Under the back of an indoor robot run two omni wheels, and each needs a holder, six a year. Measured from the wheel's centre, y back and z up, a flat steel plate lies overhead at z 43 and ends at y 14; it has plain holes for M4 screws at (±13, −21) and (±13, 5). The wheel is 60 mm across and 26 mm wide, and turns on its own bearings round a fixed sleeve 28 mm long, bored 6.1 mm for an M6 bolt. The base round it leaves a width of 64 mm from y −14 to 14, where the bolt's head and nut stand out, and 44 mm ahead of that. When a visitor presses the robot's screen, nearly all its weight comes on the two rear wheels, up to 95 N on each; sills add knocks from ahead.

Two cheeks and a bridge do this job, in one piece of sintered PA12, which is tough enough for knocks and needs no tool for six a year.

The slot is 28.2 mm wide: the sleeve slips in with 0.2 mm of play, and the M6 bolt then clamps the cheeks on it while the wheel stays free. At 40 mm overall, each cheek is 5.9 mm thick and 2 mm remain to the base on either side. The eyes are 22 mm across, with 6.3 mm holes.

The bridge starts 2 mm above the wheel and is 11 mm thick, which gives depth for flanged M4 inserts in holes 8.5 mm deep. As the plate ends just behind the wheel's centre, the bridge runs forward, from y 12 to −28. The wheel's load still falls between the two rows of screws. The cheeks widen from the eyes up to the bridge, where knocks from ahead bend them most.

CAD program (build123d, mm):

```python
"""Rear fork. Holds an omni wheel under the deck, about the wheel's centre"""

from build123d import *

OMNI_D = 60
OMNI_SLEEVE = (6.1, 10, 28)
FORK_W, FORK_Y, FORK_EYE, FORK_PLAY, FORK_SCREWS_Y, FORK_SCREWS, WHEEL_ROOM = 40, (-28, 12), 11, 0.2, -8, (26, 26), 2
CASTOR_H = 73
DECK_Z = CASTOR_H
UP = Vector(0, 0, 1)
LEFT = Vector(1, 0, 0)
SIDES = (1, -1)
HANGING = (Align.CENTER, Align.CENTER, Align.MAX)
FORK_H = DECK_Z - OMNI_D / 2


def corners(size, centre=(0, 0)):
    return sorted({(centre[0] + a * size[0] / 2, centre[1] + b * size[1] / 2) for a in SIDES for b in SIDES})


def facing(point, way):
    """A place whose z points along way; on an upright wall its y points up."""
    across = LEFT if abs(Vector(way).Z) > 0.99 else UP.cross(Vector(way))
    return Plane(point, x_dir=across, z_dir=way).location


def level(points, z, way=UP):
    return [facing((x, y, z), way) for x, y in points]


FORK_SEATS = level(corners(FORK_SCREWS, (0, FORK_SCREWS_Y)), FORK_H)
FLANGED = {3: (4, 5, 6.4, 0.8), 4: (5.6, 7, 8, 0.8), 5: (6.4, 8, 9, 1)}  # flanged heat-set inserts: diameter, length, and the flange's diameter and thickness


def drill(places, d, depth):
    """Holes that run from each place against its z."""
    with Locations(*places):
        Cylinder(d / 2, depth, align=HANGING, mode=Mode.SUBTRACT)


def flanged_holes(places, size):
    """Holes for flanged inserts, with the flange's recess."""
    d, length, flange, thick = FLANGED[size]
    drill(places, d, length + 1.5)
    drill(places, flange, thick)


(front, back), bridge = FORK_Y, OMNI_D / 2 + WHEEL_ROOM
with BuildPart() as fork:
    with BuildSketch(Plane.YZ):
        Polygon((-FORK_EYE, 0), (FORK_EYE, 0), (back, bridge), (back, FORK_H), (front, FORK_H), (front, bridge), align=None)
        Circle(FORK_EYE)
        Circle(OMNI_SLEEVE[0] / 2 + 0.1, mode=Mode.SUBTRACT)
    extrude(amount=FORK_W / 2, both=True)
    with BuildSketch(Plane.XZ):
        RectangleRounded(OMNI_SLEEVE[2] + FORK_PLAY, 2 * bridge, 2)
    extrude(amount=OMNI_D, both=True, mode=Mode.SUBTRACT)
    flanged_holes(FORK_SEATS, 4)

result = fork.part
```
